- Passes torque from a small pinion to a larger one on its own axis, in a servo's gear train.
- Datum: the shoulder of its own pinion, z up, away from the long teeth.
- Own pinion: 13 teeth, module 0.6, 20°, shift +0.5. Above the shoulder its teeth are turned down to 8.5 across for 2.8; the last 0.2 must stay proud as a thrust face.
- Driving pinion: 12 teeth, module 0.5, 20°, shift +0.5, 14.0 away, toothed from z −2.0 to 2.8. Ratio 12:44, backlash 0.05.
- A gear 24.6 across, 15.9 away on the opposite side, ends at z −1.9; its 9 mm collar goes on up.
- Stall: 370 N at the teeth, 4.1 N m; about 308 rpm at full speed.
- Greased and sealed in. Light weight matters.
- 1,500 a year.

At 370 N on a 4.2 face, the nominal tooth stress is 370 / (4.2 x 0.5) = 176 MPa. Tooth form and load factors raise it to an estimated 800 MPa, too near the limit of a steel that is only toughened. So it is 16MnCr5: turned, broached, hobbed, case-hardened, with its faces ground.

The full 4.2 width is needed only at the rim. Inside 17.5 mm the wheel is dished to a 2.6 web, which leaves 1.4 of rim under the teeth. The web rests on the pinion's shoulder, and the pinion stands 0.2 proud. The rim hangs to z −1.6, 0.3 clear of the gear below. At 22.5 across, the wheel passes the collar with 0.15.

The bore has the pinion's own tooth shape, with 0.02 play on the tips and 0.025 on the flanks for retaining compound. The teeth carry the torque, so no press fit strains the hard parts. A countersink leads the pinion in.

CAD program (CadQuery, mm):

```python
"""Third wheel, drawn upside down: z = 0 is its upper face, 2.6 above the pinion's shoulder, and the pinion enters from +z."""

from math import acos, cos, pi, radians, sin, tan
import cadquery as cq

LEAD_IN = 0.3
MESH_3 = (0.5, 12, 44, 0.05)
MESH_4 = (0.6, 13, 40, 0.03)
PRESSURE_ANGLE = 20
SHIFT = 0.5


def wheel_d(mesh):
    return mesh[0] * (mesh[2] + 2 - 2 * SHIFT)


BOND_PLAY, FLANK_PLAY = 0.02, 0.025
PROUD, TOOTH_CHAMFER = 0.2, 0.2  # a pinion stands proud of its wheel as the thrust face
THIRD_WHEEL_T = 4.2
THIRD_SEAT_D = 8.5
DISH_D = 17.5
THIRD_WEB_T = 2.6


def polar(r, angle):
    return r * cos(angle), r * sin(angle)


def involute(module, teeth, shift, r, backlash=0):
    """The angle from a tooth's middle to its flank, at a radius."""
    alpha, pitch_d = radians(PRESSURE_ANGLE), module * teeth
    roll = acos(min(1, pitch_d * cos(alpha) / (2 * r)))
    return (module * (pi / 2 + 2 * shift * tan(alpha)) - backlash) / pitch_d + tan(alpha) - alpha - tan(roll) + roll


def toothed(module, teeth, shift, tip_d, backlash=0, play=0):
    """An involute outline with round roots and a tooth on +x; play is added to its flanks and roots."""
    step, tip_r, root_r = 2 * pi / teeth, tip_d / 2, module * (teeth / 2 - 1.25 + shift) + play
    start_r = max(module * teeth / 2 * cos(radians(PRESSURE_ANGLE)), root_r + 0.3 * module)
    flank = [(r, involute(module, teeth, shift, r, backlash) + play / r) for r in (start_r, (start_r + tip_r) / 2, tip_r)]
    outline = cq.Workplane("XY").moveTo(*polar(start_r, -flank[0][1]))
    for middle in (k * step for k in range(teeth)):
        rise, fall = [[polar(r, middle + way * a) for r, a in flank] for way in (-1, 1)]
        outline = (
            outline.threePointArc(rise[1], rise[2])
            .threePointArc(polar(tip_r, middle), fall[2])
            .threePointArc(fall[1], fall[0])
            .threePointArc(polar(root_r, middle + step / 2), polar(start_r, middle + step - flank[0][1]))
        )
    return outline.close()


def seat_teeth(mesh, seat_d):
    """A wheel's toothed bore, which slides on its pinion's seat."""
    return toothed(mesh[0], mesh[1], SHIFT, seat_d + BOND_PLAY, play=FLANK_PLAY)


def seat_mouth_d(mesh):
    """The countersink that leads a pinion into its wheel."""
    return mesh[0] * (mesh[1] - 2.5 + 2 * SHIFT) + 2 * LEAD_IN


def turned(profile):
    """A solid of revolution about z from (radius, z) corners."""
    return cq.Workplane("XZ").polyline(profile).close().revolve(360, (0, 0, 0), (0, 1, 0))


def toothed_disc(mesh, thickness):
    """A wheel's teeth, chamfered at both ends so that they slide into mesh."""
    r, c = wheel_d(mesh) / 2, TOOTH_CHAMFER
    blank = turned([(0, 0), (r - c, 0), (r, c), (r, thickness - c), (r - c, thickness), (0, thickness)])
    teeth = toothed(mesh[0], mesh[2], -SHIFT, wheel_d(mesh) + PROUD / 2, mesh[3])
    return blank.intersect(teeth.extrude(thickness))


mesh = MESH_3
thickness = THIRD_WHEEL_T
web_t = THIRD_WEB_T
seat_mesh = MESH_4
seat_d = THIRD_SEAT_D

disc, mouth_r = toothed_disc(mesh, thickness), seat_mouth_d(seat_mesh) / 2
dish = turned([
    (0, web_t - mouth_r),
    (mouth_r, web_t),
    (DISH_D / 2, web_t),
    (DISH_D / 2, web_t + thickness),
    (0, web_t + thickness),
])

result = disc.cut(seat_teeth(seat_mesh, seat_d).extrude(thickness)).cut(dish)
```
